A driving robot carries a 7 kg battery, 170 mm wide, 230 long and 117 high, flat on a steel floor plate. This part keeps it from lifting or shifting sideways, while letting it slide out to the rear; other parts hold it lengthwise. Take the datum on the floor, on the battery's centre line, 34 mm ahead of its middle. The floor has M4 tapped holes at x = ±101, y = ±51 and ends at x = ±114. Sockets on the battery's top begin 79 mm behind the datum and must stay free, and posts stand on the floor from 75 mm behind it. The worst load is the battery's own weight, 69 N, in any direction across its length. Indoors, with disinfectant mist about; 120 a year.

The battery must be held on three sides and free at its ends, so a hat-shaped strip over it does the job in one piece. It is 1.5 mm mild steel, laser-cut with its holes, bent four times and zinc plated against the mist.

Inside it is 172 mm wide and 118 high, which leaves 1 mm at each side and above for sliding. Its length of 130 mm ends 65 mm behind the datum, clear of the sockets and the posts. The feet are 22 mm wide and reach x = ±108, inside the floor's edge. Their 4.5 mm holes lie 7 mm from that outer edge, which leaves room for a screw head beside the bend. With 69 N shared by four M4 screws, strength does not set the thickness. The inner bend radius equals the sheet, 1.5 mm.

The model, in FreeCAD:

```python
"""Battery bridge."""

import FreeCAD as App
import Part
from FreeCAD import Vector


def both(x, *ys):
    """Points on the left and on the right, at each y."""
    return [(side * x, y) for side in (-1, 1) for y in ys]


CLEAR = {3: 3.4, 4: 4.5, 5: 5.5, 6: 6.6, 10: 11}  # clearance holes, ISO 273 medium
BATTERY = (170, 230, 117)
SHEET, BEND_R = 1.5, 1.5
BRIDGE = (BATTERY[0] + 2, BATTERY[2] + 1, 130, 22)


def hat_feet(size):
    return both(size[0] / 2 + size[3] - 7, -size[2] / 2 + 14, size[2] / 2 - 14)


def hat_corners(size, h):
    """The corners in XZ of the hat's line at h above the underside of the sheet."""
    x, z, foot = size[0] / 2 + h, size[1] + h, size[0] / 2 + size[3]
    return [(-foot, h), (-x, h), (-x, z), (x, z), (x, h), (foot, h)]


def edges_at(shape, corners):
    """The edges along Y through the given corners in XZ."""
    points = [Vector(x, 0, z) for x, z in corners]
    return [e for e in shape.Edges
            if any(e.CenterOfMass.distanceToPoint(p) < 0.01 for p in points)]


size = BRIDGE

under = hat_corners(size, 0)
top = hat_corners(size, SHEET)
outline = [Vector(x, -size[2] / 2, z) for x, z in under + top[::-1]]
part = Part.Face(Part.makePolygon(outline + outline[:1])).extrude(Vector(0, size[2], 0))

# the bends, inside and outside
part = part.makeFillet(BEND_R, edges_at(part, [top[1], under[2], under[3], top[4]]))
part = part.makeFillet(BEND_R + SHEET, edges_at(part, [under[1], top[2], top[3], under[4]]))

holes = [Part.makeCylinder(CLEAR[4] / 2, 3 * SHEET, Vector(x, y, -SHEET))
         for x, y in hat_feet(size)]

result = part.cut(holes)
Part.show(result)
```
